- Opening a charger's door must cut its outputs. A limit switch feels the door; this part holds the switch under the door's header.
- Datum: the header's inner face, and the level of the switch's upper side.
- The door's skin, when shut, is 24 mm in front of the datum face. The switch's two M4 screws must stand 17 mm from that skin, 20 mm apart, so that the plunger is pressed by 4 mm.
- The switch hangs below: 31 mm wide, its front 12 mm ahead of the screws. The screws come up from below.
- The header is 2 mm steel. Its lower edge is 12 mm above the datum level, and its inner face is flat from 16 to 37 mm.
- The door's sponge seal passes 6 mm above the datum level and must not be touched.
- Load: the plunger's spring only.
- 1,000 a year, two per cabinet.

The screws have to stand 7 mm in front of the header's inner face, so the bracket must reach back under the header toward the door. An angle does this: 4 mm S235, laser cut, folded once, welded to the header and powder coated with the body.

- **Level leg:** its top is 4 mm above the switch, which leaves 2 mm to the door's seal. At 6 mm thick it would touch. It ends 19 mm in front of the header's face, level with the switch's front and 5 mm short of the door.
- **Upright leg:** 34 mm high, so it laps 18 mm of the header's flat face for the weld.
- **Threads:** M4, cut into the leg, between five and six turns. They are drilled and tapped after folding: their 3.3 mm core holes end 1.35 mm from the bend, which would pull holes cut in the flat sheet out of round. Nuts would have to be held in the 8 mm gap under the header.
- **Width:** 36 mm, which covers the 31 mm switch.

CAD program (CadQuery, mm):

```python
"""Switch bracket."""

import cadquery as cq

WIDTH = 910
HALF = WIDTH / 2
SHEET = 2
THICK = 4
INNER = HALF - SHEET
GUTTER = 24
SWITCH_FREE = 21
SWITCH_PRESSED = 4

SWITCH_Y = -INNER + SWITCH_FREE - SWITCH_PRESSED  # of the switch's screws

holes = SWITCH_Y + HALF - GUTTER - SHEET

# Folded section in y and z, with an inside radius of THICK
bracket = (
    cq.Workplane("YZ")
    .moveTo(holes - 12, 0)
    .lineTo(-THICK, 0)
    .tangentArcPoint((THICK, 2 * THICK), relative=False)
    .lineTo(THICK, 34)
    .lineTo(0, 34)
    .lineTo(0, 2 * THICK)
    .tangentArcPoint((-THICK, THICK), relative=False)
    .lineTo(holes - 12, THICK)
    .close()
    .extrude(36 / 2, both=True)
)

# tapped M4
screws = (
    cq.Workplane("XY")
    .pushPoints([(s * 10, holes) for s in (-1, 1)])
    .circle(4 / 2)
    .extrude(2 * THICK, both=True)
)

result = bracket.cut(screws)
```
